A vacuum oven's shelf temperature is read by a probe that enters through the chamber's back wall, and this fitting must seal it at 1 mbar and 220 °C while letting it be changed from outside, without disturbing the insulation. The wall is 4.76 mm of 304 with a 10.2 mm hole; behind it come 40 mm of mineral wool and a 1.21 mm casing sheet with a 19.9 mm hole. The probe has a 3 mm stem reaching 125 mm from its shoulder, an M8 x 1 thread over the first 9 mm, a 12 mm hexagon and a copper sealing ring 11.5 mm across and 1 mm thick; the yearly need is 600.

The probe has to seal where a spanner can reach it, so the boss carries the thread out through the wool. It is 41 mm long and ends 0.2 mm inside the casing's outer face. The 1 mm copper ring then puts the probe's hexagon 0.8 mm outside.

It is turned from 304, like the wall it is welded to. A 10 mm spigot, as long as the wall is thick, ends flush inside the chamber and is welded there. The 15.9 mm body bears on the wall's outside, which sets it square, and leaves 2 mm of air in the casing's hole.

The thread is 9 mm deep. With the ring under its shoulder the probe enters 8 mm, so it tightens on the ring and not on the thread's end. Face and thread are cut in one chucking, so the ring is pressed evenly. A 3.5 mm bore passes the stem with 0.25 mm all round; being long and thin, it is drilled from both ends.

CAD program (FreeCAD, mm):

```python
"""Probe boss. Welded from inside the chamber; the probe's copper ring seals on its end, 0.2 inside the casing's outer face, where a spanner reaches the probe.
The chamber wall's outside is z = 0, and z points out through the wool."""

import math

import FreeCAD as App
import Part
from FreeCAD import Vector

TAP_RUN_OUT = 3
FINE_PITCH, EDGE = 1, 0.5  # of necks and bosses; the usual chamfer
WALL = 4.76
PROBE_THREAD = 8
BOSS_D, BOSS_L, BOSS_SPIGOT, BOSS_THREAD, BOSS_BORE = 15.875, 41, 10, 9, 3.5  # it reaches through the wool


def drill_point(d):
    return d / 2 / math.tan(math.radians(59))


def tap_drill(d, pitch):
    return round(d - pitch, 1)


def tapped(d, pitch, depth, run_out=TAP_RUN_OUT):
    """The room of a blind tapped hole, down from z = 0; the drill goes run_out pitches further."""
    core, floor = tap_drill(d, pitch), -round(depth + run_out * pitch, 1)
    point = drill_point(core)
    thread = Part.makeCylinder(d / 2, depth, Vector(0, 0, -depth))
    drill = Part.makeCylinder(core / 2, -depth - floor, Vector(0, 0, floor))
    tip = Part.makeCone(0, core / 2, point, Vector(0, 0, floor - point))
    return thread.fuse(drill).fuse(tip)


boss = Part.makeCylinder(BOSS_D / 2, BOSS_L - EDGE)
chamfered_end = Part.makeCone(BOSS_D / 2, BOSS_D / 2 - EDGE, EDGE, Vector(0, 0, BOSS_L - EDGE))
spigot = Part.makeCylinder(BOSS_SPIGOT / 2, WALL, Vector(0, 0, -WALL))
part = boss.fuse(chamfered_end).fuse(spigot)

part = part.cut(tapped(PROBE_THREAD, FINE_PITCH, BOSS_THREAD).translated(Vector(0, 0, BOSS_L)))
part = part.cut(Part.makeCylinder(BOSS_BORE / 2, BOSS_L + WALL + 2, Vector(0, 0, -WALL - 1)))

result = part.removeSplitter()
Part.show(result)
```
